The right forearm of a toy robot closes from two halves round the elbow and the hand; yours is the outer one. The datum is the elbow's axis. Heights run up from it, and depth is measured outward from the seam.

- Upper arm: a tongue 7 mm thick, centred on the seam, with a round end of 7.3 mm radius and a 5.1 mm bore. An O-ring, 5 × 1.5 mm, lies against its outer face and must be squeezed to 1.2 mm. Above the round end the tongue is 10 mm wide from front to rear. The arm's underside lies 7 mm over the axis, and its front edge 7.3 mm over and 10.4 mm ahead of it. Beside the tongue, arches of 7.85 mm radius leave room for the forearm.
- Hand: a tang 8.2 mm wide and 3.4 mm thick, centred on the seam, with a 5 mm eye at height −23.4. A cuff begins at −28.05.
- Inner half: 2.3 × 8 mm screws from its side at both eyes. Its 5 mm sockets start 3.5 mm beyond the seam at the elbow and 1.7 mm at the wrist, and are 0.8 mm deep.

The elbow bends forward by 80° and should stop there against the upper arm. The hand may be pulled with 67 N. Quantity: 100,000 a year.

Both the elbow's pivot and the wrist's anchor can be bosses of this shell, which saves two pins. It is moulded in ABS and drawn outward, with a 1.6 mm wall.

The elbow boss is 4.8 mm at its tip. It crosses the whole fork, passes through the tongue and enters the far socket by 0.8 mm, so it is held at both ends. Between the O-ring's tube and the far socket it spans 1.2 + 7 = 8.2 mm. Under 67 N it bends at about 67 × 8.2 / 4 / 10.6 = 13 MPa, before the steel screw inside takes its share.

A 7.2 mm tube round the boss stops 1.2 mm from the tongue and squeezes the O-ring. The cheek of the fork clears the tongue by 0.2 mm. At the wrist a shorter boss fills the tang's eye, and a slot fits round the tang, so the hand can't turn.

The forearm's top slopes down at 45° toward the front, to end the bend: the upper arm's front edge lies 35° above the level of the axis, and 45 + 35 = 80°. A 15 mm disc covers the joint, and a long bulge decorates the outer face.

A solid bulge would be up to 3.7 mm thick, 2.1 mm more than the wall, so it would sink where it shows and slow the moulding. It is therefore hollowed from inside to a wall of 1.6 mm. A 6.4 mm post at the wrist would fill the hollow's lower end again. The boss there is 4.8 mm at its tip and runs on to the hollow's floor, and its pilot hole is cored far past the screw, to 1.7 mm under the skin on its axis and 1.2 mm at its lower edge. About 2.4 mm is left at the boss's foot, where a faint mark may still show.

The tang rests on three ribs round this boss. The upper two are 1 mm thick and pass beside the hollow. The lower one joins the boss to the end wall, against the hand's pull. It is 2 mm thick, because beside a 1 mm rib the mould's core would have edges of only 0.3 mm.

The part in build123d (millimetres):

```python
"""Right forearm outer."""

import math
from bisect import bisect
from functools import cache
from itertools import accumulate
from build123d import *

WALL = 1.6
DRAFT = 1.5  # degrees, on skins
RIB_DRAFT = 0.6  # degrees, on bosses, ribs and bores
SHUT_DRAFT = 3  # degrees, on the edges of openings where cavity and core shut on each other
PLAY = 0.2
O_RING_ROOM = 1.2
PILOT_D = 1.8
BOSS_D = 4.8
TUBE_D = 7.2
SPIGOT = 0.8  # a boss enters the other half so far
ELBOW_D = 15
ELBOW_HALF = 3.5
ELBOW_FACE = 11
FOREARM = 28
WRIST_SCREW_Z = -23.4
FOREARM_ROWS = [(-FOREARM, 9.8, 10), (-20, 10, 10.2), (-8, 10.5, 10.4), (6.8, 10.2, 10.2)]
BLISTER = (8.6, -19.4, 7.4, 3.7)  # on the forearm: its middle, half length and radius
TANG_W, TANG_T = 8.2, 3.4
OUT = Vector(1, 0, 0)
IN = Vector(-1, 0, 0)
UP = Vector(0, 0, 1)


def tan(degrees):
    return math.tan(math.radians(degrees))


def polar(radius, degrees, centre=(0, 0)):
    return centre[0] + radius * math.cos(math.radians(degrees)), centre[1] + radius * math.sin(math.radians(degrees))


def spot(side, at, h=0.0):
    """The point h over the place on the seam."""
    if side.Z:
        return Vector(*at, 0) + side * h
    return (Vector(at[0], 0, at[1]) if side.Y else Vector(0, *at)) + side * h


def rectangle(a0, a1, z0, z1, r=0):
    return [(a0, z0, r), (a1, z0, r), (a1, z1, r), (a0, z1, r)]


def outline(corners):
    """A closed wire through (point, corner radius)."""
    ends = []
    for (before, _), (p, r), (after, _) in zip(corners[-1:] + corners, corners, corners[1:] + corners[:1]):
        u, v = (before - p).normalized(), (after - p).normalized()
        half = math.radians(u.get_angle(v)) / 2
        ends.append((p + u * (r / math.tan(half)), p + (u + v).normalized() * (r / math.sin(half) - r),
                     p + v * (r / math.tan(half))) if r else (p, None, p))
    edges = []
    for (a, middle, b), following in zip(ends, ends[1:] + ends[:1]):
        edges += [Edge.make_three_point_arc(a, middle, b)] if middle is not None else []
        edges += [Edge.make_line(b, following[0])] if (b - following[0]).length > 1e-6 else []
    return Wire(edges)


def slab(side, corners, start, end, draft=RIB_DRAFT, grow=0.0, true_at=None):
    """A prism on (a, z, corner radius) that narrows from the height start to the height end. The outline, grown by grow, is true at start or at true_at."""
    plane = Plane(spot(side, (0, 0), start), z_dir=side * math.copysign(1, end - start))
    flat = [(Vector(*tuple(plane.to_local_coords(spot(side, c[:2], start)))[:2]), c[2] if len(c) > 2 else 0) for c in corners]
    if sum(p.cross(q).Z for (p, _), (q, _) in zip(flat, flat[1:] + flat[:1])) < 0:
        flat.reverse()
    grow += 0 if true_at is None else abs(true_at - start) * tan(draft)
    normals = [(q - p).normalized().cross(UP) for (p, _), (q, _) in zip(flat, flat[1:] + flat[:1])]
    flat = [(p + (m + n) * (grow / (1 + m.dot(n))), r and max(r + math.copysign(1, m.cross(n).Z) * grow, 0.4))
            for (p, r), m, n in zip(flat, normals[-1:] + normals, normals)]
    face, way = Face(outline(flat)), UP * abs(end - start)
    return (Solid.extrude_taper(face, way, draft) if draft else Solid.extrude(face, way)).moved(plane.location)


def opening(side, corners, end):
    """A notch that rises from the seam to the height end. It is true halfway up, and its edges lean for the mould's shut-off."""
    return slab(side, corners, -1, end, SHUT_DRAFT, true_at=end / 2)


def post(side, at, d, start, end, draft=RIB_DRAFT):
    """A round boss or hole of diameter d at the height start, which widens toward the height end."""
    plane = Plane(spot(side, at, start), x_dir=spot(side, polar(1, 73)), z_dir=side * math.copysign(1, end - start))
    length = abs(end - start)
    return Solid.make_cone(d / 2, d / 2 + length * tan(draft), length, plane) if draft else Solid.make_cylinder(d / 2, length, plane)


def turned(side, at, profile, toward=None):
    """A body of revolution about the place, from (radius, height, corner radius)."""
    way = toward or spot(side, polar(1, 73))
    face = Face(outline([(spot(side, at, p[1]) + way * p[0], p[2] if len(p) > 2 else 0) for p in profile]))
    return Solid.revolve(face, 360, Axis(spot(side, at), side))


def row_at(table, column, value):
    """The row of a rising table at that value."""
    k = min(max(bisect(table, value, key=lambda row: row[column]), 1), len(table) - 1)
    a, b = table[k - 1], table[k]
    return [p + (q - p) * (value - a[column]) / (b[column] - a[column]) for p, q in zip(a, b)]


def faired(rows, steps=40):
    """Many rows, on curves that pass through the given ones and never overshoot them."""
    spans = [math.hypot(b[0] - a[0], max(abs(q - p) for p, q in zip(a[1:], b[1:]))) for a, b in zip(rows, rows[1:])]
    rates = [[(q - p) / s for p, q in zip(a, b)] for a, b, s in zip(rows, rows[1:], spans)]
    slopes = [rates[0], *([2 * p * q / (p + q) if p * q > 0 else 0 for p, q in zip(a, b)] for a, b in zip(rates, rates[1:])), rates[-1]]
    return [[(1 + 2 * t) * (1 - t) ** 2 * a + t * (1 - t) ** 2 * s * p + t * t * (3 - 2 * t) * b + t * t * (t - 1) * s * q
             for a, b, p, q in zip(rows[k], rows[k + 1], slopes[k], slopes[k + 1])]
            for k, s in enumerate(spans) for t in (i / steps for i in range(steps))] + [list(rows[-1])]


def stations(table, count):
    """Rows at even steps along the table's outline."""
    run = accumulate((math.hypot(b[0] - a[0], max(abs(q - p) for p, q in zip(a[1:], b[1:]))) for a, b in zip(table, table[1:])), initial=0)
    table = [[s, *row] for s, row in zip(run, table)]
    return [row_at(table, 0, table[-1][0] * k / (count - 1))[1:] for k in range(count)]


def inset_rows(table, inset):
    """The rows (z, a0, a1, h) that lie inset inside the table's; a negative inset lies outside."""
    z0, z1, sign, out = table[0][0], table[-1][0], math.copysign(1, inset), []
    for row in table:
        z = z0 + inset + (row[0] - z0) * (z1 - z0 - 2 * inset) / (z1 - z0)
        near = [(row_at(table, 0, min(max(z + inset * math.sin(k / 10), z0), z1)), inset * math.cos(k / 10)) for k in range(-15, 16)]
        out.append([z, *(way * sign * min(sign * (way * r[i] - step) for r, step in near) for i, way in ((1, -1), (2, 1), (3, 1)))])
    return out


def quarter(rim, crest, fullness):
    """Control points (a, h) of a quarter section from the seam to the crest. Fullness 2 is an ellipse, 5 nearly square."""
    k = (8 * 2 ** (-1 / fullness) - 4) / 3
    corner = rim[0] + math.copysign(min((crest[1] - rim[1]) * tan(DRAFT), abs(crest[0] - rim[0]) / 3), crest[0] - rim[0])
    return [rim, (rim[0] + (corner - rim[0]) * k, rim[1] + (crest[1] - rim[1]) * k), (crest[0] + (corner - crest[0]) * k, crest[1]), crest]


def hull(side, rows, fullness, inset=0.0):
    """Half of a smooth body through rows (z, a0, a1, h), with drafted ends. An inset one is the room inside, and reaches past the seam."""
    table = faired(rows)
    table = inset_rows(table, inset) if inset else table
    low, high, base, wires = table[0][0], table[-1][0], -0.3 if inset > 0 else 0, []
    fullness = fullness if isinstance(fullness, tuple) else (fullness, fullness)
    for z, a0, a1, h in stations(table, max(2 * len(rows), 8)):
        lean = tan(DRAFT) * (low + high - 2 * z) / (high - low)
        crest = ((a0 + a1) / 2, h)
        sides = quarter((a0, base), crest, fullness[0]), quarter((a1, base), crest, fullness[1])[::-1]
        wires.append(Wire([Edge.make_bezier(*(spot(side, (a, z + lean * v), v) for a, v in points)) for points in sides]))
    skin = Shell.make_loft(wires)
    rails = [e for e in skin.edges() if all(abs((e @ t).dot(side) - base) < 1e-4 for t in (0, 0.5, 1))]
    chords = [Edge.make_line(w @ 0, w @ 1) for w in (wires[0], wires[-1])]
    caps = [Face(Wire([*w.edges(), chord])) for w, chord in zip((wires[0], wires[-1]), chords)]
    return Solid(Shell([*skin.faces(), *caps, Face(Wire([*rails, *chords]))])).fix()


def screw_tubes(side, places, reach, meet=0.0):
    """Tubes from the height meet to the height reach. Here the end of one squeezes the O-ring."""
    return [post(side, at, TUBE_D, meet, reach) for at in places]


def screw_bosses(side, places, reach, tip=-SPIGOT):
    return [post(side, at, BOSS_D, tip, reach) for at in places]


def pilots(side, places, depths, tip=-SPIGOT):
    """Pilot holes with a lead-in, cored down to the given heights."""
    r = PILOT_D / 2
    return [turned(side, at, [(0, tip - 1), (r + 0.3, tip - 1), (r + 0.3, tip), (r, tip + 0.4), (r - (depth - tip) * tan(0.55), depth), (0, depth)])
            for at, depth in zip(places, depths)]


def boss_face(radius, height):
    """The profile of an ornamental end face: a rounded rim, a ring groove and a low dome."""
    return [(radius, height, 1.6), (0.58 * radius, height), (0.5 * radius, height - 0.8), (0.36 * radius, height - 0.8),
            (0.24 * radius, height - 0.1, 1.5), (0, height - 0.1)]


def one(*shapes):
    return shapes[0].fuse(*shapes[1:]).solid()


CHEEK = ELBOW_HALF + 0.2
CROOK = 45  # slope of the forearm's top, which ends the elbow's bend


def blister(inset=0.0):
    """The bulge on the outer face. An inset one is the hollow inside it."""
    x, z, half, radius = BLISTER
    arc = (half ** 2 + radius ** 2) / 2 / radius
    half, radius = math.sqrt((arc - inset) ** 2 - (arc - radius) ** 2), radius - inset
    low, high = (x, 0, z - half), (x, 0, z + half)
    return Solid.revolve(Face(Wire([Edge.make_three_point_arc(low, (x - radius, 0, z), high), Edge.make_line(high, low)])), 360, Axis(low, UP))


@cache
def forearm_form(side, inset=0.0):
    r = ELBOW_D / 2
    crook = slab(side, [(0, 0), (16, -16 * tan(CROOK)), (16, 12), (0, 12)], 14, -2, RIB_DRAFT, inset, 0)
    body = hull(side, [(z, -depth, depth, half) for z, depth, half in FOREARM_ROWS], 2.6, inset) - crook
    if inset:
        return one(body, post(side, (0, 0), ELBOW_D - 2 * inset - 0.3, ELBOW_FACE - inset - 0.6, -0.3))
    disc = turned(side, (0, 0), [(0, 0), (r + 0.1, 0),
                                 *(boss_face(r - 0.1, ELBOW_FACE) if side == OUT else [(r - 0.1, ELBOW_FACE, 1.2), (0, ELBOW_FACE)])])
    if side == IN:
        return one(body, disc)
    return one(body, disc, blister())


def forearm_notches(side):
    """The fork for the elbow's tongue, and the slot for the hand's tang."""
    return [post(side, (0, 0), ELBOW_D + 0.5, CHEEK, -1, SHUT_DRAFT), opening(side, rectangle(-5.6, 12, 0, 12), CHEEK),
            slab(side, rectangle(-TANG_W / 2, TANG_W / 2, -32, -25), -1, (TANG_T + PLAY) / 2, grow=PLAY / 2)]


WRIST_SCREW = (0, WRIST_SCREW_Z)
WRIST_RIBS = [(30, 1), (150, 1), (270, 2)]  # round the wrist's boss: direction in degrees, and thickness


def wrist_ribs():
    """The tang rests on these. The upper two pass beside the bulge's hollow, and the lower one joins the boss to the end wall."""
    return [slab(OUT, [polar(across, way + 90, polar(along, way, WRIST_SCREW)) for along, across, _ in rectangle(0, TUBE_D / 2, -thick / 2, thick / 2)],
                 14, TANG_T / 2, true_at=TANG_T / 2) for way, thick in WRIST_RIBS]


@cache
def make_right_forearm_outer():
    with BuildPart() as part:
        add(forearm_form(OUT))
        with BuildPart(mode=Mode.SUBTRACT):
            add(forearm_form(OUT, WALL))
            add([blister(WALL), *forearm_notches(OUT)])
            # The wrist's boss runs on to the floor of the bulge's hollow
            add([*screw_bosses(OUT, [WRIST_SCREW], 14, -TANG_T / 2 - SPIGOT), *wrist_ribs()], mode=Mode.SUBTRACT)
        add(screw_tubes(OUT, [(0, 0)], 9.6, ELBOW_HALF + O_RING_ROOM))
        add([*screw_bosses(OUT, [(0, 0)], ELBOW_HALF + 1.5, -ELBOW_HALF - SPIGOT),
             *screw_bosses(OUT, [WRIST_SCREW], 0, -TANG_T / 2 - SPIGOT)])  # its end, past the seam
        add([*pilots(OUT, [(0, 0)], [8], -ELBOW_HALF - SPIGOT), *pilots(OUT, [WRIST_SCREW], [9.5], -TANG_T / 2 - SPIGOT)], mode=Mode.SUBTRACT)
    return part.part


result = make_right_forearm_outer()
```
